A glass lens strip, 170 mm long, 24 mm high and 0.4 kg in mass, stands on a flat metal plate and needs holding down at both ends, where the glass is only 6 to 9 mm thick. For each end the plate has two 3.4 mm holes, 15 mm apart, on a line 4.25 mm beyond the glass, and a rubber pad of 14 x 5 x 3 mm is to be bonded to the piece and bear on top of the strip. A hard stop of the carriage pulls each end off the plate with 8 N, the glass must stay free to grow lengthwise between 5 and 35 °C, and the yearly need is 120.

Glass wants a soft, known pressure, so the clamp closes on the plate instead of on the lens. Its lip starts 26.4 mm above the plate, 2.4 mm over the glass, and so squeezes the 3 mm pad by a fifth however hard the screws are tightened.

The leg is 7.5 mm thick and stands on the line of holes, which leaves 0.5 mm between it and the end of the strip for growth. The lip reaches 6 mm past the leg, enough to back the whole 5 mm of pad, and is 3.6 mm thick.

The clamp is 24 mm long to take two M3 threads in its foot, 15 mm apart and 7 mm deep. They are screwed from under the plate, so no screw head stands near the glass. It is milled from 6061-T6 with the foot up, then faced to its 30 mm height.

The model, in build123d:

```python
"""Lens clamp."""

from math import radians, tan
from typing import NamedTuple
from build123d import *

PZ = (0, 0, 1)
BOTH = (-1, 1)
ON = (Align.CENTER, Align.CENTER, Align.MIN)
PITCH = {3: 0.5, 4: 0.7, 5: 0.8, 6: 1, 8: 1.25, 10: 0.75, 16: 1.5}  # the last two are fine threads
DRILL_POINT = 118
LENS_W = 24
CLAMP_L = 24
CLAMP_LEG = 7.5
CLAMP_LIP = 6
CLAMP_H = 30
LENS_PAD_GAP = 2.4
MOUNT_SCREW_X = 7.5


class Holes(NamedTuple):
    """Like holes: their mouths, the way the drill goes, its diameter, and how deep that diameter reaches."""
    at: list
    way: tuple
    d: float
    depth: float
    blind: bool = False
    tap: float = 0
    thread: float = 0
    sink: float = 0
    bore: tuple = ()
    ream: bool = False


def tapped(size, at, way, depth, blind=False):
    core = round(size - PITCH[size] + 0.01, 1)
    return Holes(at, way, core, depth + 3 * PITCH[size] * blind, blind, size, depth)


def place(point, up=PZ, along=None):
    return Plane(origin=point, z_dir=up, x_dir=along).location


def drill(*groups):
    """Cuts the holes from the piece that is being built."""
    for h in groups:
        with Locations(*[place(p, h.way) for p in h.at]):
            if h.tap:
                Cylinder(h.tap / 2, h.thread, align=ON, mode=Mode.SUBTRACT)
            if h.depth > h.thread:
                Cylinder(h.d / 2, h.depth, align=ON, mode=Mode.SUBTRACT)
            if h.sink:
                Cone(h.sink / 2, h.d / 2, (h.sink - h.d) / 2, align=ON, mode=Mode.SUBTRACT)
            if h.bore:
                Cylinder(h.bore[0] / 2, h.bore[1], align=ON, mode=Mode.SUBTRACT)
            if h.blind:
                with Locations((0, 0, h.depth)):
                    Cone(h.d / 2, 0, h.d / 2 / tan(radians(DRILL_POINT / 2)), align=ON, mode=Mode.SUBTRACT)


def span(x, y, z, mode=Mode.ADD):
    """A box between two values on each axis."""
    with Locations((sum(x) / 2, sum(y) / 2, sum(z) / 2)):
        Box(abs(x[1] - x[0]), abs(y[1] - y[0]), abs(z[1] - z[0]), mode=mode)


def foot_threads(x=MOUNT_SCREW_X):
    return tapped(3, [(s * x, 0, 0) for s in BOTH], PZ, 7, blind=True)


with BuildPart() as part:
    Box(CLAMP_L, CLAMP_LEG, CLAMP_H, align=ON)
    span((-CLAMP_L / 2, CLAMP_L / 2), (-CLAMP_LEG / 2 - CLAMP_LIP, 0), (LENS_W + LENS_PAD_GAP, CLAMP_H))
    drill(foot_threads())

result = part.part
```
